- Top plate of the welded column inside a waiter robot; the whole upper body bolts on to it.
- Below: four upright square tubes, 20 x 20 x 1.5 mm, with centres 60 mm apart fore and aft and 80 mm across.
- Above: a 4 mm steel plate with four M6 x 10 screws, 68 mm apart fore and aft and 28 mm across. They are driven from above; nobody can reach underneath once the skirt is on.
- A cable plug passes down on the left, from 63 mm off the centre outward.
- Load: 90 N m forward, from the laden tray and a push at the shoulder.
- Dry indoor space; 150 a year.

With no access from below, the screws need threads in the plate itself. An M6 x 10 screw has 6 mm left after the 4 mm plate above, so the cap is 6 mm thick and the thread uses all of it.

The forward moment pulls on two screws: 90 / 0.068 / 2 = 660 N each. Each pulls 16 mm from the nearest tube. On the 28 mm strip outside the tubes' inner edges, less the hole, that bends the plate to about 80 MPa, well inside mild steel's 235.

S235 welds straight to the tubes. At 96 x 108 mm the cap stands 8 mm past them fore and aft and 4 mm at the sides, enough for a fillet weld all round, and it ends 9 mm short of the cable plug. It is a flat laser-cut blank with four tapped holes, and is coated with the column.

CAD program (FreeCAD, mm):

```python
"""Column cap."""

import FreeCAD as App
import Part
from FreeCAD import Vector

CAP = (96, 108, 6)
CAP_BOLTS = (68, 28)


def grid(x, y, at=(0, 0)):
    """The corners of a rectangle."""
    return [(at[0] + i * x / 2, at[1] + j * y / 2) for i in (-1, 1) for j in (-1, 1)]


size = CAP
holes = {6: grid(*CAP_BOLTS)}
corner = 5

flat = Part.makeBox(*size, Vector(-size[0] / 2, -size[1] / 2, 0))
upright = [e for e in flat.Edges if e.BoundBox.ZLength > size[2] / 2]
flat = flat.makeFillet(corner, upright)
for d, spots in holes.items():
    for x, y in spots:
        flat = flat.cut(Part.makeCylinder(d / 2, size[2] + 2, Vector(x, y, -1)))

result = flat
Part.show(result)
```
